At the fan end of a pump motor, this cover carries the rear bearing and closes the housing. Measure from the housing's rear face, z rearward, on the shaft axis. The housing bore is 110.00 mm. The bearing, 35 x 11, lies from z 11 to 22, and a wave washer 1.7 thick behind it pushes it forward with 120 N. The winding reaches z 18 between radii 33 and 48. A 14 mm shaft tail passes through to a fan at z 32. Four 5 mm tie rods clamp the cover at ±48.5 across, ±38.7 up. A thin cowl, screwed only at its two sides, surrounds it at a radius of 68.4 at z 19 and must not be squeezed onto the fan. Air is damp; 20,000 are needed yearly.

The bearing has to run true to the housing, so the bearing seat and the spigot are both machined on an A380 die casting. The spigot is 109.96 across and 4 long. The seat is open toward the motor and 12.7 deep, which is the bearing plus the fitted washer.

The rest is a dish with walls about 3 mm thick. Its floor lies 7 mm behind the winding, and its back ends at z 28, 4 mm short of the fan. The shaft hole is 15 mm, leaving 0.5 all round the tail.

Four lugs 7 mm thick take the tie rods. Their holes taper from 6 to 5.5 mm, so they can be cast without drilling. Ribs at top and bottom stop about 0.6 mm inside the cowl and catch it if it's pressed in, where no screw supports it.

The part in FreeCAD (millimetres):

```python
"""Rear shield. Here z runs forward, toward the motor, and the housing's rear face lies at z = -177."""

import math
import FreeCAD as App
import Part
from FreeCAD import Vector

FRAME_REAR = -177
FRAME_R = 58.5
FIN_PITCH = 8.6
TIE_W, TIE_H, LUG_T = 97, 9 * FIN_PITCH, 7
STATOR_R = 55
REAR_BEARING = (15, 35, 11)
REAR_SHOULDER = -188
WAVE_H = 1.7
SHIELD_END = -205
REAR_SEAT = REAR_SHOULDER - REAR_BEARING[2] - WAVE_H
Z_AXIS = Vector(0, 0, 1)


def outline(*corners):
    """A polygon; a third number rounds that corner."""
    points = [Vector(c[0], c[1], 0) for c in corners]
    ends, arcs = [], []
    for i, corner in enumerate(corners):
        p = points[i]
        start, end, arc = p, p, []
        if len(corner) == 3:
            radius = corner[2]
            a = (points[i - 1] - p).normalize()
            b = (points[(i + 1) % len(points)] - p).normalize()
            half = a.getAngle(b) / 2
            start = p + a * (radius / math.tan(half))
            end = p + b * (radius / math.tan(half))
            middle = p + (a + b).normalize() * (radius / math.sin(half) - radius)
            arc = [Part.Arc(start, middle, end).toShape()]
        ends.append((start, end))
        arcs.append(arc)
    edges = []
    for i in range(len(corners)):
        edges.append(Part.makeLine(ends[i - 1][1], ends[i][0]))
        edges.extend(arcs[i])
    return Part.Wire(edges)


def turned(*corners):
    """Revolves a half section of (r, z) corners."""
    section = Part.Face(outline(*corners)).rotated(Vector(), Vector(1, 0, 0), 90)
    return section.revolve(Vector(), Z_AXIS, 360)


def rounded(length, width, radius=0.0, inset=0.0):
    """A rectangle with round corners."""
    u, v = length / 2 - inset, width / 2 - inset
    corners = [(-u, -v), (u, -v), (u, v), (-u, v)]
    if radius:
        corners = [(x, y, radius - inset) for x, y in corners]
    return outline(*corners)


def prism(length, width, radius, z0, z1, draft):
    """Extrudes a rounded rectangle from z0 to z1, narrowing by the draft."""
    inset = abs(z1 - z0) * math.tan(math.radians(draft))
    base = rounded(length, width, radius).translated(Vector(0, 0, z0))
    tip = rounded(length, width, radius, inset).translated(Vector(0, 0, z1))
    return Part.makeLoft([base, tip], True, True)


def peg(d, z0, z1, draft, x, y):
    """A round boss or hole, d across at z0, narrowing by the draft toward z1."""
    tip = d / 2 - abs(z1 - z0) * math.tan(math.radians(draft))
    return Part.makeCone(d / 2, tip, z1 - z0, Vector(x, y, z0))


TIES = [(i * TIE_W / 2, j * TIE_H / 2) for i in (-1, 1) for j in (-1, 1)]
stock = 0.0

seat, face, lug = REAR_BEARING[1] / 2, FRAME_REAR + stock, FRAME_REAR - LUG_T
shield = turned(
    (53, FRAME_REAR + 4), (STATOR_R - 0.02 + stock, FRAME_REAR + 4), (STATOR_R - 0.02 + 1.4 * stock, face),
    (FRAME_R, face), (FRAME_R - 0.2, lug), (56, lug, 0.8),
    (55, SHIELD_END, 6), (7.7, SHIELD_END), (7.5, REAR_SEAT - 1), (13.4, REAR_SEAT - 1),
    (13.5, REAR_SEAT + stock), (seat - 2 * stock, REAR_SEAT + stock),
    (seat - stock, REAR_SHOULDER), (seat + 4, REAR_SHOULDER),
    (seat + 4.7, SHIELD_END + 3, 2), (51.9, SHIELD_END + 3, 3))

added, holes = [], []
for x, y in TIES:
    ear = prism(13, 13, 4.5, face, lug, 2).translated(Vector(-1.2, 0, 0))
    ear = ear.rotated(Vector(), Z_AXIS, math.degrees(math.atan2(y, x)))
    added.append(ear.translated(Vector(x, y, 0)))
    holes.append(peg(6, lug, face, 2, x, y))
for y in (-61, 61):
    added.append(prism(3.5, 14.6, 0, face, -196, 1.5).translated(Vector(0, y, 0)))  # keep the cowl off the fan

result = shield.fuse(added).cut(holes).removeSplitter()
Part.show(result)
```
